Design a robot's lower arm. Datum: the shoulder axis; x runs 1,000 mm to the elbow's, y away from the column, z across, to the robot's rear when the arm is upright (a left-handed set).

The shoulder reducer's face is at y 22: 310 x 38 spigot, thirty M12 on 344; the elbow's at y 85: 220 x 35, twenty-four M10 on 250. The shoulder drive peaks at 11 kN m.

Crash stops push 160 kN toward -z at (219, 100, 143) and 165 kN through (128, 72, -160), 61° from x toward z. At the elbow, 76 kN strikes either way at a 141 mm lever, y 109, near -49°.

One 48 mm conduit ends at x 178, y 195, the next starts at x 856, y 214; shelter the cables between. Each conduit's clamp hangs on a plate under the outer wall, held from outside by two M6 at z ±30: at x 221 with its face at y 229, and at x 813 with its face at y 248. An earth lug takes an M6 at (185, 96, -32). The outer face offers M8 threads for the user's fittings: at x 428 and 556, z ±63.5, y 296, and at z ±15.5 on x 269, y 251 and x 752, y 277. 10 mm zeroing bushes go 181 from the shoulder (96°, y 35, pointing at its axis) and 177 from the elbow (-49°, y 120, parallel to its axis). 400 a year, in coolant mist.

Bending, hard local blows and sheltered cables all point to a closed hollow section, so the arm is a cored sand casting in ductile iron. Pattern and cores form the box, the hubs and the stops together.

The walls are about 10 mm. At the waist the box is some 163 deep and 170 wide on average, with a section modulus near 310 cm³, so 11 kN m gives 35 MPa. The sides taper by 6.5° outward, which also lets the pattern draw. Two open pockets let the conduits in, and the cables run through the box between them.

The 160 kN blow lands on a heel on the flank. A gusset inside ties the heel to the inner wall, since the flank alone would have to bend. The other shoulder stop is a 60 mm round lug on a rib. One eye at the elbow offers both its flanks to the stops and holds the bush.

Both hubs are milled on the same four clamping screws, to keep the two axes parallel.

The part in build123d (millimetres):

```python
"""Link arm. x and z are the brief's, but y runs toward the column: the brief's y 22 is y = -22 here.

A1, A2 and A3 are the axes of the column, the shoulder and the elbow.
"""

import math
from bisect import bisect
from collections import namedtuple
from functools import cache
from itertools import accumulate
from build123d import *

SHOULDER_X, SHOULDER_Z = 250, 575  # A1 to A2
LINK_LENGTH = 1000  # A2 to A3
X, Y, Z = Vector(1, 0, 0), Vector(0, 1, 0), Vector(0, 0, 1)
STOCK = 3  # on every machined face of a casting
LEAD_IN = 1  # chamfer at the mouth of every seat
METRIC = {3: (0.5, 3.4, 5.5, 2.5, 6.5), 4: (0.7, 4.5, 7, 3, 8), 5: (0.8, 5.5, 8.5, 4, 11), 6: (1, 6.6, 10, 5, 11), 8: (1.25, 9, 13, 6, 15),
          10: (1.5, 11, 16, 8, 18), 12: (1.75, 13.5, 18, 10, 20), 16: (2, 17.5, 24, 14, 26), 20: (2.5, 22, 30, 17, 40)}
Circle_ = namedtuple("BoltCircle", "r count size length")
Reducer = namedtuple("Reducer", "band_r band_h body_r carrier_r face back_r back_h case_screws carrier_screws dowel cord bore input_d ratio kg")
A2 = Reducer(183, 42, 160, 142, 92, 155, 38, Circle_(172, 30, 12, 60), Circle_(126, 20, 12, 45), 10, 3, 0, 60, 192, 66)
A3 = Reducer(135, 42, 115, 100, 63, 110, 35, Circle_(125, 24, 10, 60), Circle_(88, 16, 10, 45), 6, 3, 0, 42, 171, 27)
LIMITS = {"A1": (-185, 185), "A2": (-175, 60), "A3": (-120, 165), "A4": (-180, 180), "A5": (-125, 125), "A6": (-350, 350)}
OVERRUN = {"A1": 1.5, "A2": 1, "A3": 1, "A5": 1.5}
Pad = namedtuple("Pad", "length width h plate screw pitch d bore head")
A2_PAD = Pad(80, 40, 40, 4, 6, 56, 28, 20, 8)
HUB2_Y, HUB3_Y, LINK_WALL = -22, -85, 10
HUB2_R, HUB3_R, FLANK_R, LINK_TAPER, LINK_CROWN_R, LINK_EDGE_R = 194, 154, 1800, 6.5, 500, 8  # the plan at y = 0, and how it narrows outward
LINK_OUTER = [(-215, 72), (-114, 155), (0, 198), (190, 240), (430, 281), (580, 289), (790, 273), (985, 228), (1165, 163)]  # along, outward
LINK_INNER = [(-215, 36), (0, 48), (170, 66), (357, 103), (532, 125), (740, 136), (888, 129), (1000, 121), (1165, 116)]
LOWER_POCKET, LOWER_FLOOR = [(202, 50, 14), (66, 138, 220), (-50, 152)], [(-51, 188), (50, 133), (206, 84)]
UPPER_POCKET, UPPER_FLOOR = [(832, 48, 14), (990, 112, 150), (1084, 96, 30)], [(1090, 193), (980, 178), (828, 142)]
LINK_CLAMPS = [(178, -229, 1), (856, -248, -1)]  # along, the plate's seat, the way into the link
CLAMP_REACH = 43
PLATE_SCREW_Z = 30
LINK_BOSS_X, LINK_BOSS_Z, LINK_BOSS_Y = (428, 556), 63.5, -296
LINK_PADS = [(269, -251, -1), (752, -277, 1)]  # along, face, the way that the round side points
STOP_LUG, STOP_LUG_Y, STOP_LUG_R = (128, -160), (-60, -84), 30  # it meets A2's front buffer
REAR_BUFFER_AT = (22, -100, 408)  # on the column, under a heel of the link's rear flank
HEEL_HALF, HEEL_GUSSET = (20, 18), [(-28, 14), (26, 14), (26, 85)]  # the gusset lies inside, between flank and inner wall
HUB2_RIM_R, A2_GAUGE_AT, A2_GAUGE_Y = 181, 96, -35  # degrees from the link's length
A3_GAUGE_R, A3_GAUGE_AT = 177, (-49, 63)  # degrees on the link arm and on the elbow housing
LINK_EYE = [(40, -120), (124, -160, 18), (138, -122, 18), (112, -60)]  # from A3; it holds a gauge bush, and its flanks meet A3's buffers


def spot(at, along, x=None):
    """A place whose z points along."""
    along = Vector(along)
    return Plane(at, x_dir=x or (X if abs(along.X) < 0.5 else Y if abs(along.Y) < 0.5 else Z), z_dir=along).location


def point(place, *p):
    return (place * Pos(*p)).position


def way(place, *v):
    return point(place, *v) - place.position


def polar(r, degrees):
    return r * math.cos(math.radians(degrees)), r * math.sin(math.radians(degrees))


def circle_of(screws, z=0):
    return [(*polar(screws.r, (k + 0.5) * 360 / screws.count), z) for k in range(screws.count)]


def rod(d, start, end, end_d=None):
    start, end = Vector(start), Vector(end)
    at, length = Plane(start, z_dir=end - start), (end - start).length
    return Solid.make_cone(d / 2, end_d / 2, length, at) if end_d else Solid.make_cylinder(d / 2, length, at)


def block(x0, x1, y0, y1, z0, z1, r=0, about=None):
    """A box; r rounds all its edges, or those along one axis."""
    box = Solid.make_box(x1 - x0, y1 - y0, z1 - z0, Plane((x0, y0, z0)))
    return box.fillet(r, box.edges().filter_by(about) if about else box.edges()) if r else box


def outline(corners, plane=Plane.XY):
    """A face from corners (u, v) or (u, v, radius)."""
    face = Face(Wire.make_polygon([c[:2] for c in corners]))
    for u, v, r in (c for c in corners if len(c) == 3):
        face = face.fillet_2d(r, [face.vertices().sort_by_distance((u, v, 0))[0]])
    return plane * face


def spun(corners, degrees=360):
    """Corners (radius, z) turned about z."""
    return Solid.revolve(outline(corners, Plane.XZ), degrees, Axis.Z)


def prism_y(corners, y0, y1):
    """Corners (x, z) drawn from y0 to y1."""
    return Solid.extrude(outline(corners, Plane.XZ.offset(-y0)), Y * (y1 - y0))


def section(x, y0, y1, z0, z1, upper, lower, mid):
    """An outline across X, widest at mid. upper, lower: 2 an ellipse, 3 full, 6 nearly square."""
    y, half, edges = (y0 + y1) / 2, (y1 - y0) / 2, []
    for high, power in ((z1 - mid, upper), (z0 - mid, lower)):
        turns = [k * math.pi / 400 for k in range(401)]
        rise = [abs(math.sin(t)) ** (2 / power) if 0 < k < 400 else 0 for k, t in enumerate(turns)]
        fine = [Vector(x, y + half * math.copysign(abs(math.cos(t)) ** (2 / power), math.cos(t)), mid + high * r) for t, r in zip(turns, rise)]
        run = [0, *accumulate((b - a).length for a, b in zip(fine, fine[1:]))]
        spots = [(bisect(run, s := run[-1] * k / 14) - 1, s) for k in range(1, 14)]
        points = [fine[0], *(fine[i] + (fine[i + 1] - fine[i]) * ((s - run[i]) / (run[i + 1] - run[i])) for i, s in spots), fine[-1]]
        ways = [Vector(0, 0, sign * high).normalized() * (run[-1] / 14) for sign in (1, -1)]
        edges.append(Edge.make_spline(points, ways, parameters=list(range(15)), scale=False))
    return Wire(edges)


def even(rows, count):
    """Rows at even steps, on curves that pass through the given ones and never overshoot them."""
    steps = [math.hypot(b[0] - a[0], max(abs(v - u) for u, v in zip(a[1:5], b[1:5]))) for a, b in zip(rows, rows[1:])]
    rates = [[(v - u) / h for u, v in zip(a, b)] for a, b, h in zip(rows, rows[1:], steps)]
    slopes = [rates[0], *([2 * p * q / (p + q) if p * q > 0 else 0 for p, q in zip(a, b)] for a, b in zip(rates, rates[1:])), rates[-1]]
    for i in range(count):
        s, k = i * sum(steps) / (count - 1), 0
        while k < len(steps) - 1 and s > steps[k]:
            s, k = s - steps[k], k + 1
        t, h = s / steps[k], steps[k]
        yield [(1 + 2 * t) * (1 - t) ** 2 * a + t * (1 - t) ** 2 * h * p + t * t * (3 - 2 * t) * b + t * t * (t - 1) * h * q for a, b, p, q in zip(rows[k], rows[k + 1], slopes[k], slopes[k + 1])]


def skin(rows, count, at):
    """A smooth solid through rows (x, y0, y1, z0, z1, upper, lower, mid)."""
    return Solid.make_loft([at * section(*row) for row in even(rows, count)])


OUTWARD = Plane((0, 0, 0), x_dir=X, z_dir=-Y)  # rows along x, their upper side toward -y


def about_y(x, z, degrees):
    """A place on an axis along y, whose x points so many degrees from the piece's x toward its z."""
    return Pos(x, 0, z) * Rot(0, -degrees, 0)


def blend(part, r, *bodies):
    """Adds bodies to the part that is being built, with a fillet where they meet it."""
    add(bodies)
    fillet(part.edges(Select.NEW), r)


Seat = namedtuple("Seat", "at along d depth lead above", defaults=(0, 0, STOCK + 1))
DRILL_POINT, HSS_POINT, FLAT = 140, 118, 180
TAP_LEAD = 2  # pitches of thread beyond a screw's tip
Hole = namedtuple("Hole", "at along d depth size thread reamed point above sink", defaults=(0, 0, False, DRILL_POINT, 1, 0))
Slot = namedtuple("Slot", "at along width length depth")  # its length lies along the x of spot(at, along)


def bore(at, along, d, depth):
    return Seat(Vector(at), Vector(along), d, depth, LEAD_IN)


def face(at, along, d, above=STOCK + 1):
    return Seat(Vector(at), Vector(along), d, 0, 0, above)


def tapped(at, along, size, thread, through=False, above=1, pitch=0):
    pitch = pitch or METRIC[size][0]
    return Hole(Vector(at), Vector(along), round(size - pitch + 0.01, 1), thread + (3.5 if through else 2.5) * pitch, size, thread + 2 * pitch * through, above=above)


def drilled(at, along, d, depth, above=1):
    return Hole(Vector(at), Vector(along), d, depth, above=above)


def reamed(at, along, d, depth, above=1):
    return Hole(Vector(at), Vector(along), d, depth, reamed=True, point=HSS_POINT, above=above)


def spot_face(at, along, d, above):
    """A counterbore whose floor lies at at."""
    return Hole(Vector(at), Vector(along), d, 0, point=FLAT, above=above)


def screw_hole(at, along, size, grip, above=0):
    """A clearance hole under a head that bears at at, counterbored if metal stands above it."""
    _, clear, _, _, sink = METRIC[size]
    return [spot_face(at, along, sink, above)] * bool(above) + [drilled(at, along, clear, grip + 1)]


def pattern(place, screws, z, sign, feature, *sizes, **more):
    """The feature at each screw of a circle on place, running along its z (sign 1) or against it."""
    found = [feature(point(place, p), way(place, 0, 0, sign), *sizes, **more) for p in circle_of(screws, z)]
    return [h for f in found for h in (f if isinstance(f, list) else [f])]


def slot_plan(width, length):
    with BuildSketch() as plan:
        SlotOverall(length, width)
    return plan.face()


@cache
def cutter(kind, *sizes):
    if kind is Slot:
        width, length, depth = sizes
        return Solid.extrude(Pos(0, 0, -1) * slot_plan(width, length), Z * (depth + 1))
    if kind is Seat:
        d, depth, lead, above = sizes
        side = [(d / 2 + lead, -above), (d / 2 + lead, 0), (d / 2, lead), (d / 2, depth)] if lead else [(d / 2, -above), (d / 2, depth)]
        return spun([(0, -above), *side, (0, depth)])
    d, depth, size, thread, _, angle, above, sink = sizes
    mouth = [(size / 2, -above), (size / 2, thread), (d / 2, thread)] if size else [(sink / 2, 0), (d / 2, (sink - d) / 2)] if sink else [(d / 2, -above)]
    return spun([(0, -above), *mouth, (d / 2, depth), (0, depth + d / 2 * math.tan(math.radians(FLAT - angle) / 2))])


def cutters(features):
    return [spot(f.at, f.along) * cutter(type(f), *f[2:]) for f in features]


def machined(blank, *operations):
    """The blank, less the seats and holes of each operation."""
    with BuildPart() as part:
        add(blank)
        for features in operations:
            add(cutters(features), mode=Mode.SUBTRACT)
    return part.part


def case_seat(place, reducer, depth, through=False):
    """What a casting needs to take a reducer's case: the face, the pilot bore and the threads."""
    screws, inward = reducer.case_screws, way(place, 0, 0, -1)
    thread = screws.length - reducer.band_h + max(2, TAP_LEAD * METRIC[screws.size][0])
    seats = [face(place.position, inward, 2 * reducer.band_r + 4), bore(place.position, inward, 2 * reducer.back_r, depth)]
    return seats, pattern(place, screws, 0, -1, tapped, screws.size, depth if through else thread, through)


def gauge_hole(place, depth=11):
    return reamed(place.position, way(place, 0, 0, -1), 10, depth)


def earth_boss(place):
    """Cast proud, so that its face is milled to bare metal."""
    return place * rod(14, (0, 0, STOCK), (0, 0, -12), 18)


def earth_holes(place):
    return [spot_face(place.position, way(place, 0, 0, -1), 18, STOCK + 1), tapped(place.position, way(place, 0, 0, -1), 6, 12)]


A2_IN_LINK = spot((0, HUB2_Y, 0), Y)
A3_IN_LINK = spot((LINK_LENGTH, HUB3_Y, 0), Y)
A2_STOPS = [about_y(SHOULDER_X, SHOULDER_Z, -limit - side * OVERRUN["A2"]) for side, limit in zip((-1, 1), LIMITS["A2"])]
A2_BUFFERS = [spot(REAR_BUFFER_AT, Z), spot(point(A2_STOPS[1], STOP_LUG[0], sum(STOP_LUG_Y) / 2, STOP_LUG[1]) - X * (STOP_LUG_R + A2_PAD.h), X)]
LINK_GAUGE = about_y(LINK_LENGTH, 0, A3_GAUGE_AT[0]) * spot((A3_GAUGE_R, -120, 0), -Y)
HUB2_GAUGE = about_y(0, 0, A2_GAUGE_AT) * spot((HUB2_RIM_R, A2_GAUGE_Y, 0), X)
LINK_EARTH = spot((185, -96, -32), -Y, X)  # on the lower pocket's floor
HEEL = A2_STOPS[0].inverse() * A2_BUFFERS[0] * Pos(0, 0, A2_PAD.h)  # on its face, z into the link


def link_plan(inset, y):
    """Two hubs, and the flanks that touch both."""
    inset -= y * math.tan(math.radians(LINK_TAPER))
    to_a2, to_a3 = FLANK_R + HUB2_R, FLANK_R + HUB3_R
    along = (to_a2**2 - to_a3**2 + LINK_LENGTH**2) / (2 * LINK_LENGTH)
    hubs, flanks = (Vector(0, y, 0), Vector(LINK_LENGTH, y, 0)), [Vector(along, y, side * math.sqrt(to_a2**2 - along**2)) for side in (-1, 1)]
    touch = lambda flank, toward: flank + (toward - flank).normalized() * (FLANK_R + inset)
    edges = [Edge.make_three_point_arc(touch(f, hubs[0]), touch(f, Vector(along, y, 0)), touch(f, hubs[1])) for f in flanks]
    edges += [Edge.make_three_point_arc(touch(flanks[0], hub), hub + X * sign * (r - inset), touch(flanks[1], hub)) for hub, r, sign in zip(hubs, (HUB2_R, HUB3_R), (-1, 1))]
    return Face(Wire(edges))


def link_skin(wall):
    """The arm's outside, or with a wall the room inside it."""
    outer, inner = (Edge.make_spline([(x, sign * wall - y, 0) for x, y in rows]) for rows, sign in ((LINK_OUTER, 1.1), (LINK_INNER, -1)))
    sag = LINK_CROWN_R - math.sqrt(LINK_CROWN_R**2 - 210**2)
    crowns = [Wire([Edge.make_three_point_arc(p + (0, sag, -210), p, p + (0, sag, 210)), *Wire.make_polygon([p + (0, sag, 210), (p.X, 30, 210), (p.X, 30, -210), p + (0, sag, -210)], close=False).edges()]) for p in (outer @ (k / 14) for k in range(15))]
    hollow = Face(Wire([inner, *Wire.make_polygon([inner @ 1, ((inner @ 1).X, 50, 0), ((inner @ 0).X, 50, 0), inner @ 0], close=False).edges()]))
    with BuildPart() as part:
        extrude(link_plan(wall, 0), 300, dir=-Y, taper=LINK_TAPER)
        add(Solid.make_loft(crowns), mode=Mode.INTERSECT)
        extrude(Pos(0, 0, -250) * hollow, 500, dir=Z, mode=Mode.SUBTRACT)
        fillet((part.faces() - part.faces().filter_by(GeomType.CONE)).edges(), LINK_EDGE_R - wall / 3)
    return part.part


def floor_band(floor, low, high):
    """What lies between two offsets of a cable pocket's floor."""
    lower, upper = ([(x, -(y + offset), -250) for x, y in floor] for offset in (low, high))
    edges = [Edge.make_three_point_arc(*lower), Edge.make_line(lower[2], upper[2]), Edge.make_three_point_arc(*upper[::-1]), Edge.make_line(upper[0], lower[0])]
    return Solid.extrude(Face(Wire(edges)), Z * 500)


@cache
def link_casting():
    half_l, half_w = HEEL_HALF
    with BuildPart() as room:
        add(link_skin(LINK_WALL))
        for plan, floor in ((LOWER_POCKET, LOWER_FLOOR), (UPPER_POCKET, UPPER_FLOOR)):
            add(prism_y(plan + [(x, -z, *r) for x, z, *r in plan[::-1]], -320, -60) & floor_band(floor, -4, 200))
            add(floor_band(floor, -13, 0), mode=Mode.SUBTRACT)
        add([block(x + min(28 * way_in, 58 * way_in) - 5 * (way_in < 0), x + max(28 * way_in, 58 * way_in) + 5 * (way_in > 0), -300, y, -50, 50) for x, y, way_in in LINK_CLAMPS], mode=Mode.SUBTRACT)
        add([rod(26, (x, -300, z), (x, -256, z)) for x in LINK_BOSS_X for z in (-LINK_BOSS_Z, LINK_BOSS_Z)], mode=Mode.SUBTRACT)
        add([block(x - 34, x + 34, -300, y + 11, -120, 120) for x, y, _ in LINK_PADS] + [block(x - 16, x + 16, -300, y + 22, -32, 32, 6) for x, y, _ in LINK_PADS], mode=Mode.SUBTRACT)
        add([rod(2 * HUB2_R + 20, (0, 0, 0), (0, -60, 0))], mode=Mode.SUBTRACT)
        add([earth_boss(LINK_EARTH), HEEL * Solid.extrude(outline(HEEL_GUSSET, Plane.YZ.offset(-half_l)), X * 2 * half_l)], mode=Mode.SUBTRACT)
    with BuildPart() as part:
        add(link_skin(0))
        add(A2_IN_LINK * spun([(0, STOCK), (HUB2_RIM_R, STOCK), (HUB2_RIM_R, -38), (176, -62), (0, -62)]))
        add(A3_IN_LINK * spun([(0, STOCK), (133, STOCK), (133, -38), (128, -54), (0, -54)]))
        # the stop lug with its rib
        u, v = STOP_LUG
        blend(part, 8, rod(48, (u, STOP_LUG_Y[1] + 1, v * 0.97), (u, -176, v * 0.8), 26))
        add(spot((u, STOP_LUG_Y[0], v), -Y) * spun([(0, 0), (STOP_LUG_R, 0, 4), (STOP_LUG_R, 24, 4), (0, 24)]))
        add(HEEL * block(-half_l, half_l, -half_w, half_w, 0, 30, 4, Axis.Y))  # the heel
        add(Pos(LINK_LENGTH, 0, 0) * prism_y(LINK_EYE, LINK_GAUGE.position.Y, -102))
        add(prism_y([(1044, -118), (1088, -138), (1106, -78)], -132, -119))
        # bosses, pads and the long rib of the outer face
        add([rod(32, (x, -256, z), (x, LINK_BOSS_Y, z), 25) for x in LINK_BOSS_X for z in (-LINK_BOSS_Z, LINK_BOSS_Z)])
        for x, y, sign in LINK_PADS:
            pad = lambda y0, y1: rod(140, (x - 27 * sign, y0, 0), (x - 27 * sign, y1, 0)) & block(x - 27 * sign - 80 * (sign < 0), x - 27 * sign + 80 * (sign > 0), -400, 0, -80, 80)
            add(pad(y + 10, y))
            add(pad(y, -320), mode=Mode.SUBTRACT)
        add(skin([(x, -w, w, y - 14, y + h, 2, 2, y - 6) for x, w, y, h in ((335, 6, 267, -2), (375, 22, 273, 4), (520, 30, 287, 7), (640, 20, 287, 4), (695, 6, 284, -2))], 12, OUTWARD))
        add(room.part, mode=Mode.SUBTRACT)
        add([rod(2 * (A2.back_r - STOCK), (0, 0, 0), (0, -85, 0)), rod(2 * (A3.back_r - STOCK), (LINK_LENGTH, -60, 0), (LINK_LENGTH, -142, 0))], mode=Mode.SUBTRACT)
    return part.part


HUB2_SEATS, HUB2_HOLES = case_seat(A2_IN_LINK, A2, A2.back_h + 1)
HUB3_SEATS, HUB3_HOLES = case_seat(A3_IN_LINK, A3, A3.back_h + 1)
PLATE_SCREWS = [(x + CLAMP_REACH * way_in, y, z) for x, y, way_in in LINK_CLAMPS for z in (-PLATE_SCREW_Z, PLATE_SCREW_Z)]
PLATE_GRIP = 10
LINK_CLAMPING = [h for x, y, z in PLATE_SCREWS for h in screw_hole((x, y - PLATE_GRIP, z), Y, 6, PLATE_GRIP, 14)]
LINK_CLAMPING += [drilled((x, y + (175 if x < 500 else 125), z), -Y, 6.6, 55) for x, y, z in PLATE_SCREWS]  # in the inner wall: it is held by these for milling
LINK_JIG = [tapped((x, LINK_BOSS_Y, z), Y, 8, 16) for x in LINK_BOSS_X for z in (-LINK_BOSS_Z, LINK_BOSS_Z)]
LINK_JIG += [tapped((x, y, z), Y, 8, 14) for x, y, _ in LINK_PADS for z in (-15.5, 15.5)]
LINK_JIG += [gauge_hole(LINK_GAUGE, 19), gauge_hole(HUB2_GAUGE), *earth_holes(LINK_EARTH)]

result = machined(link_casting(), HUB2_SEATS + HUB3_SEATS, HUB2_HOLES + HUB3_HOLES + LINK_CLAMPING + LINK_JIG)
```
